- Twenty a year, two per machine.
- Job: gives a removable front cover its upper fixing points on a forest machine.
- Datum: the underside of a 40 mm square cross tube, at the middle of the cover's fixing width.
- The cover is 3 mm sheet and lies against the front of the part. It has two 9 mm holes, 90 to each side of the datum and 18 below the tube.
- A sloping roof plate has its front edge 9 mm behind the cover's inner face and 4 to 8 below the tube, and falls toward the rear from there. The part must end before that edge.
- A tab for the cover's side is welded to the back of the part at its outer end, about 105 from the datum.
- Load: a cover of about 7 kg, shaken and struck by branches. It comes off for service; at these points only its front can be reached.

Only the cover's front can be reached here, so loose nuts behind it are no use. The part has to hold the thread itself.

The 9 mm holes suit M8 screws. A strip 8 mm thick gives six turns of M8 thread and stays 1 mm clear of the roof plate. Thinner sheet would need weld nuts. They would pass under the roof plate's edge, but they are two more pieces to buy and weld on.

The strip is 212 long. That leaves 12 mm of metal beyond each hole and reaches 106 from the middle, enough to meet the side tab. It is 34 high, so the holes, 18 below its top edge, lie near its middle. The top edge is welded to the cross tube.

It is laser cut from S355, tapped before welding, and painted. Both sides of the machine use the same piece, because it is symmetrical.

CAD program (build123d, mm):

```python
"""Pillar strip.

x = 0 is the middle of the fixing width, y = 0 the front face, with y to the rear. The cross tube's underside lies at z = 1270.
"""

import math
from build123d import *

FACE = 8
FACE_TOP = 1270
PILLAR_TOP_SCREWS = (338, 518)
PILLAR_SCREW_Z = 1252
LEFT = (1, 0, 0)
REAR = (0, 1, 0)
UP = (0, 0, 1)
CUT = Mode.SUBTRACT


def mid(size, at=0):
    return at - size / 2, at + size / 2


def outline(*corners):
    """A polygon; a third number rounds that corner."""
    points, runs = [Vector(c[0], c[1]) for c in corners], []
    for k, (p, c) in enumerate(zip(points, corners)):
        back, on = (points[k - 1] - p).normalized(), (points[(k + 1) % len(points)] - p).normalized()
        r, half = c[2] if len(c) > 2 else 0, math.radians(back.get_angle(on)) / 2
        lead = r / math.tan(half)
        runs.append((p + back * lead, p + (back + on).normalized() * (r / math.sin(half) - r), p + on * lead) if r else (p, None, p))
    edges = []
    for (start, crown, end), following in zip(runs, runs[1:] + runs[:1]):
        if crown is not None:
            edges.append(Edge.make_three_point_arc(start, crown, end))
        if (following[0] - end).length > 1e-6:
            edges.append(Edge.make_line(end, following[0]))
    return Face(Wire(edges))


def rect(u, v, r=0):
    return outline((u[0], v[0], r), (u[1], v[0], r), (u[1], v[1], r), (u[0], v[1], r))


def circle(d, at=(0, 0)):
    return Wire.make_circle(d / 2, Plane(origin=(*at, 0)))


def prism(axis, along, sketch, mode=Mode.ADD):
    """Extrudes a sketch along an axis. It is drawn in (y, z) for X, (x, z) for Y and (x, y) for Z."""
    way, plane = {"X": (LEFT, Plane.YZ), "Y": (REAR, Plane.XZ), "Z": (UP, Plane.XY)}[axis]
    faces = [Pos(Vector(way) * along[0]) * (plane * f) for f in (sketch if isinstance(sketch, list) else [sketch])]
    extrude(faces, amount=along[1] - along[0], dir=way, mode=mode)


def block(x, y, z, r=0, axis="Z", mode=Mode.ADD):
    along, u, v = {"X": (x, y, z), "Y": (y, x, z), "Z": (z, x, y)}[axis]
    prism(axis, along, rect(u, v, r), mode)


def rods(axis, along, d, centres=((0, 0),), mode=Mode.ADD):
    prism(axis, along, [Face(circle(d, at)) for at in centres], mode)


def holes(axis, along, d, centres=((0, 0),)):
    rods(axis, along, d, centres, CUT)


at = sum(PILLAR_TOP_SCREWS) / 2
with BuildPart() as p:
    block(mid(212), (0, FACE), (FACE_TOP - 34, FACE_TOP), 2, "Y")
    holes("Y", (0, FACE), 8, [(x - at, PILLAR_SCREW_Z) for x in PILLAR_TOP_SCREWS])

result = p.part
```
